- Front edge of the lid on a 1,070 x 940 mm drone case.
- Measure x from the middle, depth inward from the outer face, and height from the case's rim.
- The rim has a tongue 2.5 mm high, from 3 to 6 deep at its root. The edge must drop over it and line the lid up.
- A 5 mm lid board lies from 35.5 to 40.5 high, with its edge 9 deep.
- The side edges meet it at both corners.
- Latch keepers at x = ±358, each with two 4 mm rivets at ±21, 20 high.
- Corner fittings: rivets on the front face at x = ±519.5, 10 high, and x = ±503, 26.5 high; on top at x = ±503, 15.5 deep.
- With 50 kg stacked on the lid, this edge passes about 245 N to the rim.
- Knocks and rain in transit. 60 needed yearly.

Groove, outer wall and board slot are the same along the whole edge, so an extruded section does all three jobs. I saw it from 6063 aluminium profile and drill it in a jig.

The section is 42 mm high with a 2 mm wall. Its foot is 10 mm wide and holds a tapered groove 3 mm deep. The groove is 0.5 mm wider than the tongue on each side at the mouth, so the lid finds its place as it closes.

At the top, a 5.5 mm slot takes the board, with legs reaching 22 mm in. A closed cell behind the slot stiffens the outer corner, which has a 4 mm radius.

Both ends are mitred at 45 degrees to meet the side pieces. Eight 4.1 mm holes go through the wall and two through the slot's legs, where the rivets also catch the board.

CAD program (FreeCAD, mm):

```python
"""Lid front."""

import math

import FreeCAD as App
import Part
from FreeCAD import Vector

CASE_L, CASE_W = 1070, 940
LID_H = 42
LEG, SLOT, PROFILE = 1.5, 5.5, 8.5  # a profile's outer leg, its slot and its whole thickness
ANGLE, ANGLE_R = 22, 4  # how far in the slot's legs and the mitre reach, and the outer corner's radius
RIM_W = 10
GROOVE = ((2.5, 0), (3.2, 3), (5.8, 3), (6.5, 0))
LID_WALL, LID_FOOT = 2, 4.5
RIVET_HOLE = 4.1
RIVET_LINE = 15.5  # from a profile's edge
CORNER_RIVET = 32
LATCH_X = (-358, 358)
KEEPER_RIVETS = [(-21, 20), (21, 20)]
HINGE_X = (-390, 0, 390)
HINGE_LID_RIVETS = [(x, 24) for x in (-22, 0, 22)]
WALL_L = {"front": CASE_L, "right": CASE_W, "rear": CASE_L, "left": CASE_W}


def spread(centres, pattern):
    return [(cx + x, cy + y) for cx, cy in centres for x, y in pattern]


def at_both_ends(wall, inset, height):
    return [(side * (WALL_L[wall] / 2 - inset), height) for side in (-1, 1)]


def lid_rivets(wall):
    """Through a fitting and the lid frame's wall, y above the rim."""
    holes = at_both_ends(wall, RIVET_LINE, LID_H - CORNER_RIVET) + at_both_ends(wall, CORNER_RIVET, LID_H - RIVET_LINE)
    if wall == "front":
        holes += spread([(x, 0) for x in LATCH_X], KEEPER_RIVETS)
    if wall == "rear":
        holes += spread([(x, 0) for x in HINGE_X], HINGE_LID_RIVETS)
    return holes


INNER = LEG + SLOT
LID_SECTION = [(0, 0), *GROOVE, (RIM_W, 0), (RIM_W, LID_FOOT), (LID_WALL, LID_FOOT), (LID_WALL, LID_H - PROFILE), (ANGLE, LID_H - PROFILE),
               (ANGLE, LID_H - INNER), (PROFILE, LID_H - INNER), (PROFILE, LID_H - LEG), (ANGLE, LID_H - LEG), (ANGLE, LID_H), (0, LID_H, ANGLE_R)]
LID_CELL = [(LID_WALL, LID_H - INNER), (INNER, LID_H - INNER), (INNER, LID_H - LEG), (LID_WALL, LID_H - LEG, ANGLE_R - LEG)]


def profile_section(outline, x):
    """A corner's third number is its radius."""
    points = [Vector(x, corner[0], corner[1]) for corner in outline]
    corners = []  # the points that the outline passes at each corner: one, or an arc's three
    for i, corner in enumerate(outline):
        point = points[i]
        if len(corner) == 3:
            radius = corner[2]
            back = (points[i - 1] - point).normalize()
            ahead = (points[(i + 1) % len(points)] - point).normalize()
            middle = point + (back + ahead) * (radius * (1 - math.sqrt(0.5)))  # of a square corner's arc
            corners.append([point + back * radius, middle, point + ahead * radius])
        else:
            corners.append([point])

    edges = []
    for i, corner in enumerate(corners):
        edges.append(Part.LineSegment(corners[i - 1][-1], corner[0]).toShape())
        if len(corner) == 3:
            edges.append(Part.Arc(*corner).toShape())
    return Part.Face(Part.Wire(edges))


def mitred(wall, outline, cell, wall_holes, top_holes):
    half = WALL_L[wall] / 2
    length = Vector(2 * half, 0, 0)
    bar = profile_section(outline, -half).extrude(length)
    bar = bar.cut(profile_section(cell, -half).extrude(length))

    mitre = Part.Face(Part.makePolygon([
        Vector(-half, 0, -LID_H),
        Vector(half, 0, -LID_H),
        Vector(half - ANGLE, ANGLE, -LID_H),
        Vector(ANGLE - half, ANGLE, -LID_H),
        Vector(-half, 0, -LID_H),
    ]))
    bar = bar.common(mitre.extrude(Vector(0, 0, 2 * LID_H)))

    holes = [Part.makeCylinder(RIVET_HOLE / 2, ANGLE + 2, Vector(x, -1, z), Vector(0, 1, 0)) for x, z in wall_holes]
    holes += [Part.makeCylinder(RIVET_HOLE / 2, LID_H + 2, Vector(x, RIVET_LINE, -1)) for x in top_holes]
    return bar.cut(holes).removeSplitter()


wall = "front"

result = mitred(wall, LID_SECTION, LID_CELL, lid_rivets(wall), [x for x, _ in at_both_ends(wall, CORNER_RIVET, 0)])
Part.show(result)
```
